- Keeps one row of balls in a slide's runner when the runner is off its rail; in service it must touch nothing that moves.
- Datum: the runner's middle, lengthwise and across.
- Balls: 6.35 mm, centred 30.5 mm out, along a 75 mm track open to the outside.
- The rail has a slot behind the balls at their mid-height, 1.8 mm high, its bottom 35.2 mm out.
- A plastic cap at each end of the runner reaches to 49 mm from the middle. Outside it lie 0.8 mm of rubber and a 0.91 mm steel plate. Cap, rubber and plate can be grooved or pierced to hold the part.
- Screw heads stand 1.65 mm above the plates; stay below them.
- It goes in after the balls, from the side. Load: the weight of eleven balls.
- 1,200 a year.

Between the balls' outer edge at 33.7 mm and the slot's bottom at 35.2 there is 1.5 mm. A 1 mm wire centred at 34.4 fits, with 0.2 mm to the balls and 0.3 mm to the rail. The slot leaves 0.4 mm above and below it.

The wire runs straight past the track and both caps, then cranks inward to 28 mm and outward again. The cranks lie in grooves of the caps. The tips pass through rubber and plate, so fitting the plates locks the wire without any screw of its own. They end 1.2 mm beyond the plate, below the screw heads.

Bends have a 1.5 mm centre-line radius, easy for 304 wire on a former. Stainless needs no coating, which would wear off in the grooves. Both ends are alike, so either side of the runner takes the same piece.

CAD program (FreeCAD, mm):

```python
"""Ball retainer. Wire that keeps a row of balls in the block when it is off the rail. Its cranks lie in the return caps, its tips in the wiper plates."""

import FreeCAD as App
import Part
from FreeCAD import Vector

WIRE_D, WIRE_X, WIRE_BEND_R, WIRE_TIP_X, WIRE_TIP_L = 1, 34.4, 1.5, 28, 2  # ball retainer
WIRE_SINK = 0.55
BLOCK_L = 75
RETURN_T = 11.5
WIRE_Y = BLOCK_L / 2 + RETURN_T - WIRE_SINK


def retainer_path():
    """Corners of the retainer's centre line."""
    half = [(WIRE_X, WIRE_Y), (WIRE_TIP_X, WIRE_Y), (WIRE_TIP_X, WIRE_Y + WIRE_BEND_R + WIRE_TIP_L)]
    return [Vector(x, -y, 0) for x, y in reversed(half)] + [Vector(x, y, 0) for x, y in half]


path = retainer_path()
edges = []
start = path[0]
for before, corner, after in zip(path, path[1:], path[2:]):
    u = (before - corner).normalize()
    v = (after - corner).normalize()
    bend_start = corner + u * WIRE_BEND_R
    bend_end = corner + v * WIRE_BEND_R
    centre = corner + (u + v) * WIRE_BEND_R
    bend_mid = centre - (u + v).normalize() * WIRE_BEND_R
    edges.append(Part.LineSegment(start, bend_start).toShape())
    edges.append(Part.Arc(bend_start, bend_mid, bend_end).toShape())
    start = bend_end
edges.append(Part.LineSegment(start, path[-1]).toShape())

profile = Part.Wire([Part.makeCircle(WIRE_D / 2, path[0], Vector(0, 1, 0))])
wire = Part.Wire(edges).makePipeShell([profile], True, False)

result = wire
Part.show(result)
```
